Please design the terminal that joins a ground wire to an iron conduit collar. The wire is copper or aluminium, 1.63 to 5.89 mm bare, and is laid in from the side, uncut.

Take the collar's flat pad as height zero and the fixing screw's axis as centre. The pad is about 9.5 mm wide at its rear edge, narrows to about 7.5 at the front, and runs from 5.3 behind the centre to about 9.7 ahead. The part must turn to any angle before it is tightened, and when square across it may not pass the pad's rear edge. The fixing is a No. 10 screw, 4.83 across, with a 10.4 washer, driven from above. It reaches 7.2 below the washer, and 3 to 4 of that belongs in the pad.

A 1/4-28 screw with a domed end of 3.2 radius clamps the wire at 4 N·m, about 3.15 kN. Stay within 27 mm ahead of centre and 25 high. A fault puts 1,180 A through for 4 s. Keep it light. Yearly need: 100,000.

Side entry means an open C, and every curve of it lies in one profile. So it is extruded in 6061-T6, sliced, faced to 10.4 mm, drilled and tapped. Tin plating suits both wire metals.

The tongue is 3.8 thick, which puts 3.4 of the screw into the pad. Half the width is 5.2, inside the 5.3 limit. V-grooves underneath leave narrow crests that press hard on the pad, for contact and to hold the angle. The back starts 1.5 clear of the washer and curves away from the driver.

The seat is 6.5 wide, to fit wire and dome, behind a lip that keeps the wire in. The mouth is 6.4. The clamp load acts 7.25 from the middle of the back, which is 8 thick: 206 MPa of bending plus 38 of tension. The inner curve and the hole's edges will yield locally, so torque tests must confirm it. The tongue has 35 mm² ahead of the screw. 6061-T6 conducts about 43% as well as copper, so that equals 15 mm² of copper, less than the largest wire's 21. It still carries the fault: 1,180 A is 34 A/mm², which in 4 s warms the tongue by some 80 K even if no heat escapes.

CAD program (FreeCAD, mm):

```python
"""Lug."""

from math import cos, radians, sin, sqrt, tan

import FreeCAD as App
import Part
from FreeCAD import Vector

QUARTER = 6.35
LUG_L, LUG_W, LUG_H, TONGUE_T, HEEL_R = 28.4, 10.4, 19.7, 3.8, 4
BOW_Z, BACK_R = 7.3, 16.5  # the back and the arm's underside are arcs about one centre
SEAT_D, SEAT_Z, JAW_T, JAW_H = 6.5, 4, 2, 9  # takes 14 to 4 AWG, 1.63 to 5.89 across
SERRATIONS, SERRATION_X, SERRATION_PITCH, SERRATION_H = 9, 2, 1.2, 0.45
STUD_X, STUD_D = 5.2, 5.3  # clearance hole for a No. 10 stud
WIRE_X, WIRE_SINK = LUG_L - JAW_T - SEAT_D / 2, 7
WIRE_DRILL, DRILL_Z = 5.5, SEAT_Z + 1.4  # the tap drill's shoulder stops there, and it only marks the seat
TAP_Z = 6.8


def make_lug_section():
    """The extrusion: x runs from the tongue's end to the jaw, z up from the serrations."""
    back, bow, seat_z = LUG_L - BACK_R, JAW_T + SEAT_D, SEAT_Z + SEAT_D / 2
    rounds = {(LUG_L, 0): HEEL_R, (LUG_L, JAW_H): 0.6, (LUG_L - JAW_T, JAW_H): 1.3, (LUG_L, BOW_Z + bow): 1.1,
              (LUG_L, LUG_H): 1.5, (back, TONGUE_T): 0.4, (0, TONGUE_T): 0.6, (0, 0): 0.4}

    def points(*coords):
        return [Vector(x, -LUG_W / 2, z) for x, z in coords]

    def lines(*coords):
        return Part.makePolygon(points(*coords)).Edges

    def arc(*coords):
        return [Part.Arc(*points(*coords)).toShape()]

    serrations = []
    for i in range(SERRATIONS):
        x = SERRATION_X + i * SERRATION_PITCH
        serrations += [(x - SERRATION_H, 0), (x, SERRATION_H), (x + SERRATION_H, 0)]
    top_x = LUG_L - sqrt(BACK_R**2 - (LUG_H - BOW_Z)**2)  # where the back meets the top

    edges = lines((0, 0), *serrations, (LUG_L, 0), (LUG_L, JAW_H), (LUG_L - JAW_T, JAW_H), (LUG_L - JAW_T, seat_z))
    edges += arc((LUG_L - JAW_T, seat_z), (WIRE_X, SEAT_Z), (LUG_L - bow, seat_z))
    edges += lines((LUG_L - bow, seat_z), (LUG_L - bow, BOW_Z))
    edges += arc((LUG_L - bow, BOW_Z),
                 (LUG_L - bow * cos(radians(45)), BOW_Z + bow * sin(radians(45))),
                 (LUG_L, BOW_Z + bow))
    edges += lines((LUG_L, BOW_Z + bow), (LUG_L, LUG_H), (top_x, LUG_H))
    edges += arc((top_x, LUG_H),
                 (LUG_L - BACK_R * cos(radians(30)), BOW_Z + BACK_R * sin(radians(30))),
                 (back, BOW_Z))
    edges += lines((back, BOW_Z), (back, TONGUE_T), (0, TONGUE_T), (0, 0))
    section = Part.Face(Part.Wire(edges)).extrude(Vector(0, LUG_W, 0))

    for (x, z), radius in rounds.items():
        corner = [e for e in section.Edges if (e.CenterOfMass - Vector(x, 0, z)).Length < 0.001]
        section = section.makeFillet(radius, corner)
    return section


point = WIRE_DRILL / 2 / tan(radians(59))
lug = make_lug_section()
lug = lug.cut(Part.makeCylinder(STUD_D / 2, TONGUE_T, Vector(STUD_X, 0, 0)))

# tapped hole for the wire screw, with a 90 degree countersink
lug = lug.cut(Part.makeCylinder(QUARTER / 2, LUG_H - TAP_Z, Vector(WIRE_X, 0, TAP_Z)))
lug = lug.cut(Part.makeCone(0, WIRE_SINK / 2, WIRE_SINK / 2, Vector(WIRE_X, 0, LUG_H - WIRE_SINK / 2)))

# tap drill
drill = Part.Face(Part.makePolygon([
    Vector(WIRE_X, 0, DRILL_Z - point),
    Vector(WIRE_X, WIRE_DRILL / 2, DRILL_Z),
    Vector(WIRE_X, WIRE_DRILL / 2, DRILL_Z + SEAT_D),
    Vector(WIRE_X, 0, DRILL_Z + SEAT_D),
    Vector(WIRE_X, 0, DRILL_Z - point),
]))
lug = lug.cut(drill.revolve(Vector(WIRE_X, 0, 0), Vector(0, 0, 1), 360))

result = lug
Part.show(result)
```
